A snap pin in the leg of a walking cane has to be pushed outward and guided by one spring. The datum is the point on the tube's axis level with the pin.

- The tube's bore is 19 mm. A plug narrows it to 15.5 mm from 43.5 mm above the pin.
- The pin has a 4 mm rivet to be staked through the spring. Its 11 mm flange rests on the spring 6.75 mm out from the axis.
- Travel in use: 4 mm inward, with about 5 N at rest and never more than 20 N.
- In fitting, the pin goes 6 mm inward while both are pushed down the tube from the top.
- Nothing else holds the spring in place.
- Damp surroundings, 150 a year.

A V lying along the tube needs no fixing: the pin in its hole locates one leg, and the other leg's tip rests on the far wall. I cut it by laser from 301 spring steel, 10 mm wide and 0.8 mm thick, then tumble and form it. Stainless stands the damp.

The bend is 38 mm above the pin and its outside ends at 42.3 mm, just under the plug. Its inner radius is 3.5 mm, over four thicknesses, so the hard strip does not crack. The legs are 10 degrees apart as fitted, and are formed 6 degrees wider. Over an arm of 41.5 mm that is 4.3 mm of preload; at an estimated 1.5 N/mm it gives 6 N at rest and 12 N after 4 mm. At the 6 mm of fitting, the bend sees about 600 MPa, which spring-hard 301 bears.

The pin's end is rounded to the strip's width, with a 4.1 mm hole for the rivet.

The model, in FreeCAD:

```python
"""Button spring, as fitted. The origin is the datum on the tube's axis; Y runs up the tube and Z outward along the pin (the button)."""

import math
import FreeCAD as App
import Part
from FreeCAD import Vector

TUBE_BORE = 19
FLANGE_D = 11  # stops against the lock tube's bore
FLANGE_T = 1
FLANGE_TOP = math.sqrt(TUBE_BORE ** 2 - FLANGE_D ** 2) / 2
RIVET_D = 4  # staked over the spring
SPRING_W = 10
SPRING_T = 0.8
SPRING_R = 3.5
SPRING_L = 38  # from the button to the bend
SPRING_OPEN = 10  # degrees between the legs as fitted
SPRING_TOP = FLANGE_TOP - FLANGE_T
SPRING_FOOT = -math.sqrt(TUBE_BORE ** 2 - SPRING_W ** 2) / 2
SPRING_KNEE = SPRING_TOP - (SPRING_R + SPRING_T) * (1 + math.cos(math.radians(SPRING_OPEN)))
SPRING_LEG = (SPRING_KNEE - SPRING_FOOT) / math.sin(math.radians(SPRING_OPEN))
SPRING_HOLE_D = RIVET_D + 0.1


def bend(radius, degrees):
    """Point on the bend, in the YZ plane."""
    angle = math.radians(degrees)
    return Vector(
        0,
        SPRING_L + radius * math.cos(angle),
        SPRING_TOP - SPRING_R - SPRING_T + radius * math.sin(angle),
    )


slope_y = math.cos(math.radians(SPRING_OPEN))
slope_z = math.sin(math.radians(SPRING_OPEN))

outer_start = Vector(0, SPRING_L, SPRING_TOP)
outer_end = bend(SPRING_R + SPRING_T, SPRING_OPEN - 90)
outer_foot = outer_end + Vector(0, -SPRING_LEG * slope_y, -SPRING_LEG * slope_z)
inner_foot = outer_foot + Vector(0, -SPRING_T * slope_z, SPRING_T * slope_y)
inner_end = bend(SPRING_R, SPRING_OPEN - 90)
inner_start = Vector(0, SPRING_L, SPRING_TOP - SPRING_T)

profile = Part.Wire([
    Part.makeLine(Vector(0, 0, SPRING_TOP), outer_start),
    Part.Arc(outer_start, bend(SPRING_R + SPRING_T, SPRING_OPEN / 2), outer_end).toShape(),
    Part.makeLine(outer_end, outer_foot),
    Part.makeLine(outer_foot, inner_foot),
    Part.makeLine(inner_foot, inner_end),
    Part.Arc(inner_end, bend(SPRING_R, SPRING_OPEN / 2), inner_start).toShape(),
    Part.makeLine(inner_start, Vector(0, 0, SPRING_TOP - SPRING_T)),
    Part.makeLine(Vector(0, 0, SPRING_TOP - SPRING_T), Vector(0, 0, SPRING_TOP)),
])
strip = Part.Face(profile).extrude(Vector(SPRING_W, 0, 0))
strip.translate(Vector(-SPRING_W / 2, 0, 0))

bottom = Vector(0, 0, SPRING_TOP - SPRING_T)
spring = (
    strip
    .fuse(Part.makeCylinder(SPRING_W / 2, SPRING_T, bottom))
    .cut(Part.makeCylinder(SPRING_HOLE_D / 2, SPRING_T, bottom))
    .removeSplitter()
)

result = spring
Part.show(result)
```
